Three planetary stages of a winch share this internal gear, which also encloses them; 3,000 are needed a year. From its motor-side end, planets of 33 teeth, module 1.5, orbit at 38.25 mm radius round 18-tooth suns at 4.8 to 28.8, 40.3 to 48.3 and 57.3 to 65.3 mm. A hub with a 122.9 mm spigot, 3 mm long, closes that end and takes the gear's whole reaction of 843 N m, while a flat cover with a gasket closes the other 69 mm away. Both have six M3 screw holes at 68.7 mm radius, and the hub has six more holes there for 4 mm pins. The grease must stay in and mud out, and a lever's knob swings past at 90 mm radius.

The planets settle the teeth: 18 + 2 x 33 = 84, with 123 mm between tips. All three stages share them, so one set of teeth runs from end to end and a broach can cut it in one pass. That asks for a plain tube, open at both ends.

I turn it from 42CrMo4 tube that comes quenched and tempered. Nothing is heated after cutting, so the teeth stay round. The output stage loads it most: 698 N m at 63 mm over three planets is 3.7 kN on a tooth 24 mm wide.

At 145 mm outside, 7.6 mm of wall stands behind the tooth roots. The 4 mm pin holes lie in its middle with 1.8 mm either side, and are 12 mm deep. Each pin carries 843 / (6 x 0.0687) = 2.05 kN, so the M3 screws between them only hold the ends on.

CAD program (FreeCAD, mm):

```python
"""Ring gear. Six spring pins carry its torque to the hub; six screws at each end hold hub and cover on.
z runs along its axis toward the cover; the motor-side end lies at z = 139, not at 0."""

from math import acos, cos, degrees, pi, radians, sin, tan
import FreeCAD as App
import Part
from FreeCAD import Vector

HOUSING_D = 145
HOUSING_END = 208
RIM_AT = 133
RIM_T = 6
COVER_SCREW_R = 68.7
RING_PIN_D = 4
RING_PIN_DEEP = 12
RING_AT = RIM_AT + RIM_T
MODULE, SUN, PLANET, BACKLASH = 1.5, 18, 33, 0.1
RING = SUN + 2 * PLANET


def polar(r, angle, z=RING_AT):
    return Vector(r * cos(radians(angle)), r * sin(radians(angle)), z)


def spline(points):
    curve = Part.BSplineCurve()
    curve.interpolate(points)
    return curve.toShape()


def teeth(count, root, tip, thin, sag):
    """Involute teeth at 20 degrees, the first on +x; sag is the depth of the round root."""
    pitch = MODULE * count / 2
    base, foot, step = pitch * cos(radians(20)), root + sag, 360 / count

    def half(r):
        pressure = acos(min(base / r, 1))
        return degrees((pi * MODULE / 2 - thin) / (2 * pitch) + tan(radians(20)) - radians(20) - tan(pressure) + pressure)

    radii = [foot + (tip - foot) * k / 5 for k in range(6)]
    edges = []
    for a in (k * step for k in range(count)):
        edges += [
            spline([polar(r, a - half(r)) for r in radii]),
            Part.Arc(polar(tip, a - half(tip)), polar(tip, a), polar(tip, a + half(tip))).toShape(),
            spline([polar(r, a + half(r)) for r in reversed(radii)]),
            Part.Arc(
                polar(foot, a + half(foot)), polar(root, a + step / 2), polar(foot, a + step - half(foot))
            ).toShape(),
        ]
    return Part.Face(Part.Wire(edges))


def ring_teeth():
    return teeth(RING, MODULE * (RING / 2 - 1), MODULE * (RING / 2 + 1.25), -BACKLASH, 0)


def holes(end, start, diameter, depth):
    """Six round cutters on the screw circle; a negative depth goes down."""
    return [
        Part.makeCylinder(diameter / 2, abs(depth), polar(COVER_SCREW_R, start + k * 60, end), Vector(0, 0, depth))
        for k in range(6)
    ]


gear = Part.makeCylinder(HOUSING_D / 2, HOUSING_END - RING_AT, Vector(0, 0, RING_AT))
gear = gear.cut(holes(RING_AT, 0, RING_PIN_D, RING_PIN_DEEP))
for end, way in ((RING_AT, 1), (HOUSING_END, -1)):
    gear = gear.cut(holes(end, 30, 3, way * 8)).cut(holes(end, 30, 2.5, way * 10))
gear = gear.cut(ring_teeth().extrude(Vector(0, 0, HOUSING_END - RING_AT)))

result = gear
Part.show(result)
```
